- Holds a toothed pulley on a motor shaft and keeps the belt from running off its outer end.
- The pulley is Ø30.7 over its teeth and has no flange at this end.
- The belt is 8 wide on a 10 mm face; its back runs at Ø34.1.
- The shaft is Ø14, with an M5 thread in its end, and stops 1 mm short of the pulley's end face.
- A fixed cover lies 10.8 mm beyond that face.
- Speed up to 6500 rpm; the belt only brushes the cap sideways.
- Removed whenever the belt is changed.
- Two per robot, 1000 a year.

One disc can be both end washer and belt flange. At Ø37 it stands 1.45 mm above the belt's back all round, enough to turn a wandering belt back. The shaft ends 1 mm inside the pulley, so the cap presses on the pulley and not on the shaft.

At 6500 rpm it should run true, but a pilot would be one more fit to hold. A countersunk M5 screw centres the disc on its cone instead. The disc is 4 mm thick: the countersink takes 2.85 mm, and 1.15 mm of straight hole remains below it. The head lies flush, so 6.8 mm stays free under the cover.

It is turned from 6061 bar, bored and countersunk before parting off, then faced. The edges have 0.5 mm chamfers that don't cut the belt.

CAD program (OpenSCAD, mm):

```openscad
// Small pulley cap.

$fn = 96;

LEAD = 0.5;  // lead-in chamfer
CLEARANCE = 5.5;  // M5

SMALL_FLANGE = 37;
CAP = 4;
SCREW = 5;

// An end washer for a countersunk screw; on a pulley it is the outer flange too.
module washer(d, thickness, screw, clearance) {
    r = d / 2;
    hole = clearance / 2;
    head = 2.24 * screw / 2;

    rotate_extrude()
        polygon([
            [hole, 0],
            [r - LEAD, 0],
            [r, LEAD],
            [r, thickness - LEAD],
            [r - LEAD, thickness],
            [head, thickness],
            [hole, thickness - (head - hole)]
        ]);
}

washer(SMALL_FLANGE, CAP, SCREW, CLEARANCE);
```
